- Passes the push of a track's tension spring into the sliding sleeve below it.
- Datum: the rear end of the sleeve's top face, on its middle line. The sleeve is 272 mm long and 50 mm wide, in weldable steel.
- The spring's axis is 20 mm above the datum. It presses with up to 4 kN on a 40 mm square plate that closes this part's rear end.
- An M16 rod on the same axis reaches 20 mm forward of the datum, and 50 mm when the slider is set back.
- Wheel discs stand 29 mm either side of the middle line.
- Track lugs pass overhead: 62 mm up at 180 mm forward, and 29 mm lower for each further 100 mm.
- Mud, water and stones.
- Yearly need: 600.

The rod must enter this part, so it has to be hollow. S235 box tube of 40 × 40 × 2.5 mm puts its own axis on the spring's axis when it lies on the sleeve, and leaves 35 mm inside for the 16 mm rod. The spring's 4 kN on about 365 mm² of steel is 11 MPa.

I make it 180 mm long. The force then passes into the sleeve through two long side welds, and the front end stays 22 mm below the track lugs. If it ran to the sleeve's front end, the lugs would strike its top.

Between the wheel discs it has 9 mm each side. Both ends are sawn square, and nothing is drilled.

The part in FreeCAD (millimetres):

```python
"""Slider box. The origin is the middle of its front end, 180 mm forward of the brief's datum and 20 mm above it; x runs rearward and y up."""

import FreeCAD as App
import Part
from FreeCAD import Vector

TUBE, WALL, TUBE_R = 40, 2.5, 4
SLEEVE_X = (-472, -200)
SLIDER_BOX_X = -380


def rounded_bar(length, w, h, r):
    """Solid bar along x, centred on the axis, with its long edges rounded."""
    bar = Part.makeBox(length, w, h, Vector(0, -w / 2, -h / 2))
    return bar.makeFillet(r, [e for e in bar.Edges if e.BoundBox.XLength > length / 2])


def tube(length, w=TUBE, h=TUBE, wall=WALL, r=TUBE_R):
    """Box tube along x, w along y and h along z."""
    outer = rounded_bar(length, w, h, r)
    inner = rounded_bar(length, w - 2 * wall, h - 2 * wall, r - wall)
    return outer.cut(inner)


result = tube(SLEEVE_X[1] - SLIDER_BOX_X)
Part.show(result)
```
